Four of these join the upper and lower plates of a caddy that hangs an 8.4 kg instrument below a robot's deck. Take the lower plate's pad as zero: the upper pad is 86 mm above it. Both pads are 8 mm round, with an M3 screw on the axis. The lower screw reaches 5.7 mm into the post, the upper one 6.1 mm.

The four lengths together set the instrument level with the deck within 0.2 mm. Each post sees up to 87 N of tension, and 50 N sideways when the instrument is pushed. The fitter needs a way to stop it turning while he tightens the screws. It is wiped with water and ethanol. We need 2,400 a year.

Level depends on equal length, so the post is turned from bar and both ends are faced to 86 ±0.05 mm. Any two posts then differ by 0.1 mm at most, which leaves 0.1 mm for the plates. Stock 8 mm bar matches the pads and needs no turning on the outside. 303 stainless cuts freely and stands the wiping without paint.

Tension is slight; the sideways push governs. 50 N over half the length is 2,150 N mm at each joint. Two flats 6 mm apart, 10 mm long, give a spanner its hold at both ends, but they bring the edge of the end face to 3 mm from the axis. With the tension added, the screw must then clamp with 2,150 / 3 + 87 = 800 N, and an M3 at 1 N m gives about 1,600 N.

The threads are 8 mm deep in 10 mm holes, so neither screw bottoms. The ends have a 0.3 mm chamfer.

The part in build123d (millimetres):

```python
"""Post."""

from build123d import *

POST_L = 86
M3 = 3
M3_CORE = 2.5
TAP_DEPTH, CORE_DEPTH = 8, 10  # blind M3 holes
POST_D, FLATS_AF, FLATS_L, POST_CHAMFER = 8, 6, 10, 0.3
LOW = (Align.CENTER, Align.CENTER, Align.MIN)
HIGH = (Align.CENTER, Align.CENTER, Align.MAX)


def blind_m3():
    Hole(M3 / 2, TAP_DEPTH)
    Hole(M3_CORE / 2, CORE_DEPTH)


with BuildPart() as post:
    Cylinder(POST_D / 2, POST_L, align=LOW)
    chamfer(post.edges().filter_by(GeomType.CIRCLE), POST_CHAMFER)
    with Locations(Location((0, 0, 0), (180, 0, 0)), (0, 0, POST_L)):
        with GridLocations(0, FLATS_AF + POST_D, 1, 2):
            Box(POST_D, POST_D, FLATS_L, align=HIGH, mode=Mode.SUBTRACT)
        blind_m3()

result = post.part
```
